The tool of a strawberry picker cuts a stalk between two crossing blades. Both should be one piece, the second turned over. Design that blade.

Datum: the pivot, a 3.97 mm shoulder. A 3 mm cross pin on the tool's centreline works both blades. Shut, it is 22 mm behind the pivot; 8 mm of travel toward the pivot opens them. To shut them, the pin's rod pulls with 45 N for the pair. The tips must part by at least 12 mm.

The stalk, 2 to 3 mm thick, lies against a stop 13 mm in front of the pivot, or anywhere beyond it as far as the tips. A gripping pad's holder hangs under each blade, 13.5 to 28 mm in front of the pivot, on two 2.2 mm tapping screws. The pair may be up to 3.8 mm thick: the pivot screw's head leaves 4.4 mm, and 0.6 of that is for a spring washer, which presses the blades together.

Fruit juice, daily wiping, food contact. 200 a year; they wear and are replaced.

An edge in fruit juice has to be both hard and stainless, so 420 at 52 HRC. The outline is laser-cut, the 4 mm pivot reamed, and after hardening pivot, faces and edge are ground. At 1.9 mm thick the pair makes 3.8.

The slot turns the pin's 8 mm into 14° of swing: it runs at 22° to the blade, from 22 mm behind the pivot to 14. At 28 mm length the tips part by nearly 13 mm. The slot is 0.15 mm wider than the pin and runs in food-grade grease.

The edge lies 0.4 mm past the centreline, so shut blades overlap by 0.8 mm and still cut with play in slot and pin. It is bevelled at 35° from 8 mm in front of the pivot, short of the stop. The shearing face stays flat, which is what lets one piece serve both sides. Behind the edge the blade is deep enough for the holder's two screw holes.

The model, in CadQuery:

```python
"""Jaw."""

import math
import cadquery as cq

STALK_STOP = 13
ROD_STROKE = 8
CAM_PIN = 22
CAM_D = 3
JAW_T, JAW_L, JAW_BACK, JAW_TAIL, JAW_SWING, JAW_BORE = 1.9, 28, 7.8, 26.5, 14, 4  # the tips open nearly 13 mm
CLEARANCE = {2.2: 2.4, 2.5: 2.9, 2.9: 3.4, 3: 3.4, 4: 4.5, 5: 5.5, 6: 6.6, 8: 9, 10: 11, 12: 13.5}
PAD_X = (STALK_STOP + 0.5 + JAW_L) / 2
HOLDER_SCREW_D = 2.2
HOLDER_SCREWS = [(PAD_X + s * 4.4, 4.6) for s in (1, -1)]  # on the upper jaw, from its pivot

EDGE_Y, EDGE_FROM, EDGE_ANGLE = -0.4, 8, 35  # the edges pass each other by more than the play of slots and pins
SWING = math.radians(JAW_SWING)
CAM_OPEN = cq.Vector((ROD_STROKE - CAM_PIN) * math.cos(SWING), (CAM_PIN - ROD_STROKE) * math.sin(SWING), 0)


def jaw_blank():
    """About its pivot, with the shearing face on z = 0; the second jaw is the same piece turned over.

    The edge runs on into the hub, so the blades still cross when they are wide open. The cam slot runs in food-grade grease (NSF H1).
    """
    way = CAM_OPEN + cq.Vector(CAM_PIN, 0, 0)
    middle = CAM_OPEN - way * 0.5
    outline = [
        (-JAW_TAIL, -3.8), (-4, -4.5), (2, -4.5), (4.5, -2), (5.5, EDGE_Y), (JAW_L, EDGE_Y),
        (JAW_L, JAW_BACK - 1), (JAW_L - 1, JAW_BACK), (-14, JAW_BACK), (-JAW_TAIL, 3),
    ]
    return (
        cq.Workplane("XY")
        .polyline(outline).close()
        .pushPoints([(0, 0)]).circle(JAW_BORE / 2)
        .pushPoints([(middle.x, middle.y)])
        .slot2D(way.Length + 0.8 + CAM_D + 0.15, CAM_D + 0.15, math.degrees(math.atan2(way.y, way.x)))
        .pushPoints(HOLDER_SCREWS).circle(CLEARANCE[HOLDER_SCREW_D] / 2)
        .extrude(JAW_T)
    )


run = JAW_T / math.tan(math.radians(EDGE_ANGLE))
bevel = (
    cq.Workplane("YZ").workplane(offset=EDGE_FROM)
    .polyline([(EDGE_Y, 0), (EDGE_Y + run, JAW_T), (EDGE_Y, JAW_T)]).close()
    .extrude(JAW_L)
)

result = jaw_blank().cut(bevel)
```
